Design the large gear between a motor pinion and the hollow input of a robot's first reducer. The datum is the seat face on that input, 116 mm across. Above it stands a spigot of 73.98 mm diameter, 16 mm long, and the face has six M5 threads on a 102 mm circle.

The pinion has 22 teeth of module 2 at 20°, with its axis 100 mm away. Its teeth reach from 1 mm below the datum to 13 mm above. The housing leaves a diameter of 170 mm and a ceiling 14 mm above the datum, with a 3 mm bevel between them.

Peak torque is 30 N m, at up to 1,250 rpm, in grease. Cables pass through the input, so the centre must stay open. Two thousand are needed each year.

The centre distance fixes the tooth count: 2 × 100 / 2 − 22 = 78 teeth, 160 mm over the tips. That leaves 5 mm to the housing's wall. The teeth are 12 mm wide, 1 mm inside the pinion's at each end, so small errors in height don't shorten the mesh.

A 74 mm bore centres the gear on the spigot. Inside the rim, a recess of 130 mm diameter leaves a web 6 mm thick. The heads of six M5 screws lie in it, 1 mm below the gear's face and clear of the ceiling.

The tooth force is only 30 / 0.078 = 385 N, but the gear turns fast for years. So it is 16MnCr5, turned, drilled, hobbed and carburised, and the bore is ground afterwards to run true.

The model, in build123d:

```python
"""J1 centre gear."""

import math
from functools import cache
from typing import NamedTuple
from build123d import *

COARSE = {3: 0.5, 4: 0.7, 5: 0.8, 6: 1, 8: 1.25, 10: 1.5, 12: 1.75, 16: 2}
CLEARANCE = {3: 3.4, 4: 4.5, 5: 5.5, 6: 6.6, 8: 9, 10: 11, 12: 13.5, 16: 18}
HEAD = {3: 5.5, 4: 7, 5: 8.5, 6: 10, 8: 13, 10: 16, 12: 18, 16: 24}  # ISO 4762
SOCKET = {3: 2.5, 4: 3, 5: 4, 6: 5, 8: 6, 10: 8, 12: 10, 16: 14}
LEAD_IN = 0.5
TAP_RUN_OUT = 3  # pitches of drilled hole under a thread
REAM_RUN_OUT = 0.6
BACKLASH = 0.03
GROOVE_W = 2.4
X, Y, Z = Vector(1, 0, 0), Vector(0, 1, 0), Vector(0, 0, 1)
CENTRE = ((0, 0),)


def facing(way, x=0, y=0, z=0):
    """A work plane that looks along one of the six main directions."""
    return Plane((x, y, z), Y if way.X else X, way)


def polar(r, angle):
    return r * math.cos(math.radians(angle)), r * math.sin(math.radians(angle))


def circle_of(d, count, start=0):
    return tuple(polar(d / 2, start + 360 * k / count) for k in range(count))


def outline(points, radius=0, plane=Plane.XY, inset=0):
    """A polygon with round corners on a plane; inset draws it that much smaller all round."""
    if sum(a[0] * b[1] - a[1] * b[0] for a, b in zip(points, (*points[1:], points[0]))) < 0:
        points = points[::-1]
    corners = [Vector(p) for p in points]
    normals = [Z.cross(b - a).normalized() for a, b in zip(corners, corners[1:] + corners[:1])]
    corners = [c + (m + n) * (inset / (1 + m.dot(n))) for c, m, n in zip(corners, normals[-1:] + normals, normals)]
    face = Face(Wire.make_polygon(corners))
    return plane * (face.fillet_2d(max(radius - inset, 1), face.vertices()) if radius else face)


def brick(x, y, z):
    return Solid.make_box(x[1] - x[0], y[1] - y[0], z[1] - z[0], Plane((x[0], y[0], z[0])))


class Fine(float):
    """The major diameter of a fine or pipe thread, with its pitch."""

    def __new__(cls, d, pitch=1):
        thread = super().__new__(cls, d)
        thread.pitch = pitch
        return thread


def pitch_of(d):
    return d.pitch if isinstance(d, Fine) else COARSE[d]


class Cut(NamedTuple):
    """A machined feature, its mouth on the plane. Kinds: drill, tap, sink (flat bottom), bore, fit (H7), seat (H7 with a lead-in),
    deep (drilled flat, then finished H7 to a square shoulder), ream, groove (for an O-ring of bore d), slot (d wide, round about its two points), and pocket or face, whose points are an outline with corners of diameter d; round clears such an outline and leaves a spigot of diameter d."""
    kind: str
    plane: Plane
    d: float
    depth: float
    points: tuple = CENTRE

    @property
    def mouths(self):
        return [self.plane.from_local_coords(p) for p in self.points]

    def within(self, place):
        """The same feature, seen from a piece that stands at that place."""
        return self._replace(plane=Plane(place.inverse() * self.plane.location))


def tap_drill(d):
    return round(d - pitch_of(d), 1)


def ream_drill(d):
    return round(d - (0.2 if d < 13 else 0.5), 1)


def machine(cuts):
    """Takes the machined features off the part that is being built."""
    for cut in cuts:
        r, depth = cut.d / 2, cut.depth
        if cut.kind == "round":
            extrude(cut.plane * Face(outline(cut.points).outer_wire(), [Wire.make_circle(r)]), depth, -cut.plane.z_dir, mode=Mode.SUBTRACT)
            continue
        if cut.kind == "slot":
            with BuildSketch(cut.plane) as slot:
                SlotCenterPoint((Vector(cut.points[0]) + Vector(cut.points[1])) / 2, cut.points[1], cut.d)
            extrude(slot.sketch, depth, -cut.plane.z_dir, mode=Mode.SUBTRACT)
            continue
        if cut.kind in ("pocket", "face"):
            air = 1 if cut.kind == "face" else 0
            extrude(outline(cut.points, r, cut.plane.offset(air)), depth + air, -cut.plane.z_dir, mode=Mode.SUBTRACT)
            continue
        wall = [(r + LEAD_IN, 0), (r, -LEAD_IN), (r, -depth)] if cut.kind == "seat" else [(r, 0), (r, -depth)]
        if cut.kind in ("tap", "ream"):
            core, deeper = (tap_drill(cut.d), TAP_RUN_OUT * pitch_of(cut.d)) if cut.kind == "tap" else (ream_drill(cut.d), REAM_RUN_OUT)
            wall += [(core / 2, -depth), (core / 2, -depth - deeper)]
        side = r + GROOVE_W if cut.kind == "groove" else 0
        tool = Solid.revolve(outline([(side, 0), *wall, (side, wall[-1][1])], plane=Plane.XZ), 360, Axis.Z)
        with Locations(cut.plane), Locations(*cut.points):
            add(tool, clean=False, mode=Mode.SUBTRACT)


class Bolting(NamedTuple):
    """A set of socket screws: the plane their heads bear on, their places, size and length, and the thickness they clamp."""
    plane: Plane
    points: tuple
    m: float
    length: float
    grip: float
    button: bool = False  # ISO 7380 heads

    def through(self, start=0, end=None):
        return Cut("drill", self.plane.offset(-start), CLEARANCE[self.m], (end or self.grip) - start, self.points)

    def sunk(self, depth, washer=0):
        return Cut("sink", self.plane.offset(depth), HEAD[self.m] + 1, depth + washer, self.points)

    def tapped(self, depth=None):
        return Cut("tap", self.plane.offset(-self.grip), self.m, depth or self.length - self.grip + 2 * pitch_of(self.m), self.points)

    def within(self, place):
        """The same screws, seen from a piece that stands at that place."""
        return self._replace(plane=Plane(place.inverse() * self.plane.location))

    def places(self, frame):
        return [frame * self.plane.location * Pos(*p) for p in self.points]

    def screws(self, *frames):
        return [place * (make_button_screw if self.button else make_screw)(self.m, self.length) for frame in frames for place in self.places(frame)]


class Turned(NamedTuple):
    """A round piece along z from 0: (diameter, length) of each step, outside and inside."""
    outside: tuple
    inside: tuple = ()
    edge: float = 0.4

    @property
    def length(self):
        return sum(length for _, length in self.outside)

    def span(self, step):
        start = sum(length for _, length in self.outside[:step])
        return start, start + self.outside[step][1]

    def line(self, inner=False):
        """(radius, z) along the outside or the bore, every outer corner chamfered."""
        steps, way, z, points = self.inside if inner else self.outside, -1 if inner else 1, 0, []
        for k, (d, length) in enumerate(steps):
            low, high = (self.edge if not 0 <= n < len(steps) else max(min(self.edge, way * (d - steps[n][0]) / 4), 0) for n in (k - 1, k + 1))
            points += [(d / 2 - way * low, z), (d / 2, z + low), (d / 2, z + length - high), (d / 2 - way * high, z + length)]
            z += length
        return list(dict.fromkeys(points)) or [(0, 0), (0, self.length)]

    def section(self):
        return outline(self.line() + self.line(True)[::-1], plane=Plane.XZ)


class Spur(NamedTuple):
    """Involute teeth of 20 degrees from z = start to end, one tooth on +x."""
    module: float
    teeth: int
    start: float
    end: float
    backlash: float = BACKLASH

    @property
    def radius(self):
        return self.module * self.teeth / 2

    @property
    def tip_d(self):
        return self.module * (self.teeth + 2)

    def gap(self):
        """The space between two teeth, about +x."""
        angle = math.radians(20)
        base, root, tip = self.radius * math.cos(angle), self.radius - 1.25 * self.module, self.radius + 1.05 * self.module
        involute = lambda a: math.tan(a) - a
        half = lambda r: math.degrees((math.pi / 2 + self.backlash) / self.teeth - involute(angle) + involute(math.acos(min(base / r, 1))))
        low = max(base, root + 0.1 * self.module)
        left, right = ([polar(r, side * half(r)) for r in (root, low, (low + tip) / 2, tip)] for side in (1, -1))
        with BuildSketch() as gap:
            with BuildLine():
                Polyline(left[1], left[0], right[0], right[1])
                ThreePointArc(*right[1:])
                Polyline(right[3], (tip + 1, 0), left[3])
                ThreePointArc(*left[1:])
            make_face()
        return gap.face()

    def hob(self):
        gap = Pos(Z=self.start) * self.gap()
        extrude([Rot(Z=360 * (k + 0.5) / self.teeth) * gap for k in range(self.teeth)], self.end - self.start, Z, mode=Mode.SUBTRACT)


def hex_socket(z, across, depth):
    extrude(outline(circle_of(across / math.cos(math.pi / 6), 6), plane=Plane.XY.offset(z)), depth, -Z, mode=Mode.SUBTRACT)


@cache
def make_screw(m, length):
    with BuildPart() as screw:
        revolve(Pos(Z=-length) * Turned(((m, length), (HEAD[m], m)), edge=m / 20).section(), Axis.Z)
        hex_socket(m, SOCKET[m], 0.55 * m)
    return screw.part


@cache
def make_button_screw(m, length):
    rim, height = 0.95 * m, 0.55 * m
    with BuildPart() as screw:
        with BuildSketch(Plane.XZ):
            with BuildLine():
                side = Polyline((0.4 * m, height), (0, height), (0, -length), (m / 2, -length), (m / 2, 0), (rim, 0), (rim, 0.15 * height))
                RadiusArc(side @ 0, side @ 1, 1.2 * m)
            make_face()
        revolve(axis=Axis.Z)
        hex_socket(height, 0.625 * m, 0.6 * height)
    return screw.part


J1_GEAR_TEETH = Spur(2, 78, 0, 12)
J1_GEAR = Turned(((J1_GEAR_TEETH.tip_d, 12),), ((74, 6), (130, 6)))
J1_GEAR_SCREWS = Bolting(facing(Z, z=6), circle_of(102, 6), 5, 12, 6)
J1_GEAR_CUTS = [J1_GEAR_SCREWS.through()]
shape = J1_GEAR
cuts = J1_GEAR_CUTS
teeth = J1_GEAR_TEETH
key = None

with BuildPart() as piece:
    revolve(shape.section(), Axis.Z)
    machine(cuts)
    if teeth:
        teeth.hob()
    if key:
        add(brick((0, key.hub), (-key.width / 2, key.width / 2), (0, shape.length)), mode=Mode.SUBTRACT)

result = piece.part
```
